The nose of a rover's body must slide up over rubble instead of catching on it. We need a guard for that edge, 20 a year. Datum: the body's underside is z = 0, the front wheel axis is y = 0, forward is minus.

1. The body is 156 mm wide. Its front wall is at y = -12, with a 2 mm chamfer below.
2. M3 threads in the underside: y = 2, x = ±12 and ±35.
3. Ahead of the body lies the axle beam, y -32 to -12, with its underside at z = 26. It is drawn off forwards while the guard stays on.
4. At x = ±68.5 and outward the beam has gussets down to z = 12.5. Their front edges slope at 36° from upright, and the guard should continue that slope.
5. The guard hangs no more than 3 mm below the body, screw heads apart.
6. The rover may ride on its edge with its full weight, 108 N. Ground is damp and gritty.

A flat under the body and one slope in front make a single fold, so this is 2 mm sheet, laser-cut and bent once. 5052-H32 bends at a 2 mm inside radius and stands damp once anodised.

The flat runs from y = -10 to 8 and carries the four screw holes. It starts behind the body's chamfer, which leaves room for the bend. The fold is 54°, which puts the slope at 36° from upright, nearly flush with the gussets' edges.

For the first 13 mm the slope keeps the full 156 mm and passes below the gussets. Above that it narrows to 136 mm, with 0.5 mm a side between them. It stops 30 mm up, about 0.9 mm under the beam, so the beam still slides off forwards.

With all 108 N on the top edge, some 33 mm from the start of the bend, the sheet sees 3.6 N m on a section modulus of 104 mm³, or 34 MPa.

CAD program (build123d, mm):

```python
"""Skid plate. z = 0 is its own underside, 2 below the body's; x and y are as in the brief."""

import math
from build123d import *

WHEELBASE = 310
CLEARANCE = {2.5: 2.9, 3: 3.4, 4: 4.5}
PLATE_HALF = 32
FRONT_BEAM_Y = (-PLATE_HALF, -12)
NOSE_SLOPE = 36  # from upright
BLOCK_Y = (7, 31)
BODY_HALF = 78
BODY_Y = (FRONT_BEAM_Y[1], WHEELBASE + BLOCK_Y[0])
BODY_CHAMFER = 2
SKID_T = 2
SKID_R = 2
SKID_Y = (BODY_Y[0] + BODY_CHAMFER, 8)  # the flat under the body
SKID_SLOPE_L = (13, 30)  # to the shoulder, to the top edge
SKID_NECK = 68
SKID_SCREWS = [(x, 2) for x in (-35, -12, 12, 35)]
BELOW = (Align.CENTER, Align.CENTER, Align.MAX)
UP = (0, 0, 1)


def sin(angle):
    return math.sin(math.radians(angle))


def cos(angle):
    return math.cos(math.radians(angle))


def facing(point, way):
    """A place on a face; its z points out of the work."""
    return Location(Plane(point, z_dir=way))


def on(points, z, way=UP):
    return [facing((x, y, z), way) for x, y in points]


def hole(d, depth):
    Cylinder(d / 2, depth, align=BELOW, mode=Mode.SUBTRACT)


def outline(points, plane=Plane.XY):
    """A sketch through (u, v) corners; a third number rounds that corner."""
    with BuildSketch() as sketch:
        Polygon(*[p[:2] for p in points], align=None)
        for u, v, radius in (p for p in points if len(p) == 3):
            fillet(sketch.vertices().sort_by_distance((u, v, 0))[0], radius)
    face = sketch.face()
    return plane * (face if face.normal_at().Z > 0 else -face)


bend, outer = 90 - NOSE_SLOPE, SKID_R + SKID_T
slope = Plane((0, SKID_Y[0] - outer * sin(bend), outer * (1 - cos(bend))), x_dir=(-1, 0, 0), z_dir=(0, sin(bend), cos(bend)))
shoulder, top = SKID_SLOPE_L
with BuildPart() as skid:
    extrude(outline([(-BODY_HALF, SKID_Y[0]), (BODY_HALF, SKID_Y[0]), (BODY_HALF, SKID_Y[1], 3), (-BODY_HALF, SKID_Y[1], 3)]), SKID_T)
    revolve(skid.faces().sort_by(Axis.Y)[0], Axis((0, SKID_Y[0], outer), (-1, 0, 0)), bend)
    half = [(BODY_HALF, 0), (BODY_HALF, shoulder), (SKID_NECK, shoulder), (SKID_NECK, top)]
    extrude(outline(half + [(-x, v) for x, v in half[::-1]], slope), SKID_T)
    with Locations(*on(SKID_SCREWS, SKID_T)):
        hole(CLEARANCE[3], SKID_T)

result = skid.part
```
